This part fixes a folding propeller to a plain motor shaft on a model glider. Peak motor torque is 0.2 N m, at up to 10,400 rpm, and the propeller must come off for service.

Put zero at the shaft's front end, with y aft. The shaft is 3.175 mm in diameter with a 0.3 mm end chamfer. The motor's bulkhead starts at y = 11. The hub contains a metal ring with a 5.2 mm bore; from y = 4.9 to 8.1 the bore opens rearward at 10° to the axis, reaching 6.3 mm. At the front, a 1 mm washer bears on the ring at y = -2.2, followed by a standard M5 nut, 4.7 mm high, tightened to 1.5 N m. The propeller must always end up at the same distance from the nose. Quantity: 20,000 a year.

A plain shaft gives nothing to key to, so the part has to squeeze it. A 5 mm stem takes the M5 nut, and behind it a 10° cone grows to 7.1 mm. Tightening the nut draws the cone into the ring, and a 0.6 mm slit, 9 mm deep, lets it close on the shaft.

At 1.5 N m the nut pulls about 1.5 / (0.2 × 0.005) = 1500 N. With friction near 0.2 on the cone and 0.15 on the shaft, the grip is roughly 0.9 N m against 0.2 needed. The weakest section, slit and bored, has 10.5 mm²: 143 MPa, about half of 6061-T6's yield.

The 3.2 mm bore ends in a step down to 2.8. The shaft's chamfer stops there, which sets the propeller's position. The rear end stays 0.7 mm clear of the bulkhead.

Every surface but the slit is round about one axis, so it is turned from bar, then slit.

The part in CadQuery (millimetres):

```python
"""Collet. Drawn in the aircraft's stations: y runs aft, and the shaft's front end, the brief's zero, is at y = 31.2.
The shaft's chamfered end stops on the step in its bore, which leaves 2.5 between hub and nose.
The nut draws its slit cone into the hub's metal ring, which closes it on the shaft."""

import math
import cadquery as cq

WALL = 1.2  # of the fuselage; the motor's bulkhead lies behind it
HULL = [  # the fuselage's sections, of which only the first station, the nose, is used here: station, half width, top, bottom, height of the widest line, fullness
    (41, 21.3, 21.3, -21.3, 0, 2.0),
    (65, 23.8, 33, -33, -1, 2.2),
    (85, 25.3, 41, -38, -2, 2.35),
    (110, 26.8, 48, -41, -3, 2.45),
    (150, 28.5, 56, -42, -3, 2.5),
    (200, 29.5, 60, -42, -3, 2.5),
    (250, 30, 61, -40, -2, 2.5),
    (300, 30, 58, -37.5, 0, 2.5),
    (330, 29.5, 55, -36, 0, 2.5),
    (400, 27.8, 46, -33, 0, 2.5),
    (470, 25, 36, -30, 0, 2.5),
    (550, 21.3, 26, -28, -1, 2.5),
    (650, 17, 17.5, -26, -4, 2.5),
    (750, 14, 13.5, -25, -6, 2.5),
    (800, 12.6, 12.5, -24.5, -6, 2.5),
    (858, 12.4, 12, -24, -6, 2.5),
    (882, 16.7, 12, -23.5, -1, 2.1),
    (936, 16.7, 11, -23, -1, 2.1),
    (962, 9, 8, -21, -4, 2.0),
]
NOSE = HULL[0][0]
MOTOR_SHAFT_OUT = 14
BULKHEAD_THICK = 3
MOTOR_FACE = NOSE + WALL + BULKHEAD_THICK
STEM_D = 5
STEM_TIP = 20.5
CONE_FRONT, CONE_REAR, CONE_ANGLE, SLIT, SLIT_DEPTH = 35.5, 41.5, 10, 0.6, 9


def slope_of(degrees):
    return math.tan(math.radians(degrees))


def cone_radius(y):
    return STEM_D / 2 + (y - CONE_FRONT) * slope_of(CONE_ANGLE)


SHAFT_END = MOTOR_FACE - MOTOR_SHAFT_OUT
COLLET_BORE = 3.2
COLLET_PILOT = 2.8
STEM_CHAMFER = 0.6
COLLET_STEP, COLLET_FLOOR = SHAFT_END + 0.1, SHAFT_END - 0.6

bore, pilot = COLLET_BORE / 2, COLLET_PILOT / 2
side = [(0, STEM_TIP), (STEM_D / 2 - STEM_CHAMFER, STEM_TIP), (STEM_D / 2, STEM_TIP + STEM_CHAMFER), (STEM_D / 2, CONE_FRONT), (cone_radius(CONE_REAR), CONE_REAR),
        (bore + 0.3, CONE_REAR), (bore, CONE_REAR - 0.3), (bore, COLLET_STEP), (pilot, COLLET_STEP), (pilot, COLLET_FLOOR), (0, COLLET_FLOOR - pilot / slope_of(59))]
slit = cq.Workplane("XY", origin=(0, CONE_REAR, 0)).box(12, 2 * SLIT_DEPTH, SLIT)
collet = (
    cq.Workplane("XY")
    .polyline(side)
    .close()
    .revolve(360, (0, 0, 0), (0, 1, 0))
    .cut(slit)
)

result = collet
```
